Four 6 mm cables pass through the hollow drive shaft of a robot's forearm. The shaft spins at up to 5,300 rpm, while the cables only twist by ±200°. Something must keep them apart.

Distances run backward along the axis from the rear face of a clamping recess:

- The recess is 44 mm in diameter and 3.0 mm deep, and is closed by the forearm when that is screwed on.
- Still bores of 24.2 mm lie at 0 to 4.5 mm and at 35.7 to 42 mm. They turn with the forearm.
- The spinning shaft has a 26 mm bore from 43.5 to 136.5 mm.
- A motor bracket stands beside the axis as far as 145.5 mm; the cables must be led past it.
- The cables are greased, and must not chafe at either mouth.

300 are needed a year.

The four cables make a bundle of 2.41 × 6 = 14.5 mm. A 20 mm bore lets them twist freely. With a 2 mm wall the outside is 24 mm, which slides into the still bores with 0.2 mm of play and, when centred, keeps 1 mm from the spinning shaft all round. The still bores guide it over 42 mm, so at the shaft's far end, 94.5 mm further on, the play lets it lean by at most 0.1 + 0.2 × 94.5 / 42 = 0.55 mm. That leaves 0.45 mm, and it still clears.

A collar of 43.8 × 2.9 mm drops into the recess. The forearm traps it with 0.1 mm to spare, so the tube needs no screw and comes out for service. Behind the collar the tube runs on for 154 mm, past shaft and bracket.

Acetal is slippery against cable jackets and turns cleanly. If the tube ever touches the shaft, the plastic wears and not the steel. It is drilled and turned from rod. Both mouths have a 0.5 mm bevel, so no sharp edge meets the cables.

The model, in build123d:

```python
"""Roll cable tube. z runs backward from the collar's front face; the recess's rear face lies at z = 2.9."""

import math
from collections import namedtuple
from build123d import *

LEAD_IN = 0.5


def outline(corners, radius=0):
    """A polygon of (u, v) or (u, v, corner radius)."""
    if sum(a[0] * b[1] - a[1] * b[0] for a, b in zip(corners, [*corners[1:], corners[0]])) < 0:
        corners = corners[::-1]
    points, turns = [Vector(*c[:2]) for c in corners], []
    for corner, before, p, after in zip(corners, [points[-1], *points], points, [*points[1:], points[0]]):
        r, a, b = corner[2] if len(corner) > 2 else radius, (before - p).normalized(), (after - p).normalized()
        half = math.radians(a.get_angle(b)) / 2
        turns.append([p + a * r / math.tan(half), p + (a + b).normalized() * (r / math.sin(half) - r), p + b * r / math.tan(half)] if r else [p])
    edges = []
    for turn, following in zip(turns, [*turns[1:], turns[0]]):
        edges += [Edge.make_three_point_arc(*turn)] if len(turn) > 1 else []
        edges += [Edge.make_line(turn[-1], following[0])] if (following[0] - turn[-1]).length > 1e-6 else []
    return Face(Wire(edges))


def turned(profile, plane=Plane.XY, mode=Mode.ADD):
    """Revolves (radius, height) or (radius, height, corner radius) about a plane's normal."""
    revolve(plane.location * (Plane.XZ * outline(profile)), Axis(plane.origin, plane.z_dir), mode=mode)


Round = namedtuple("Round", "outside bore")


def stepped(steps, side):
    """The profile of stepped diameters, with a lead-in on each open corner; side is 1 outside and -1 in a bore.

    A gap between two steps is a cone, and a step of no length is a cone's edge.
    """
    points = []
    for k, (d, z0, z1) in enumerate(steps):
        r = d / 2
        if z0 == z1:
            points.append((r, z0))
            continue
        for z, inward, other in ((z0, 1, steps[k - 1] if k else None), (z1, -1, steps[k + 1] if k + 1 < len(steps) else None)):
            free = z1 - z0 > 2 * LEAD_IN if other is None else side * (d - other[0]) >= 4 and min(z1 - z0, other[2] - other[1]) > 2
            points += [(r - side * LEAD_IN, z), (r, z + inward * LEAD_IN)][::inward] if free else [(r, z + inward * LEAD_IN * (other is not None and abs(d - other[0]) < 0.2))]
    return points


def lathe(piece):
    outside = stepped(piece.outside, 1)
    turned(outside + (stepped(piece.bore, -1) or [(0, outside[0][1]), (0, outside[-1][1])])[::-1])


ROLL_TUBE = 24
ROLL_TUBE_ROUND = Round([(43.8, 0, 2.9), (ROLL_TUBE, 2.9, 157)], [(20, 0, 157)])  # it leads the cables past shaft and bracket

with BuildPart() as tube:
    lathe(ROLL_TUBE_ROUND)

result = tube.part
```
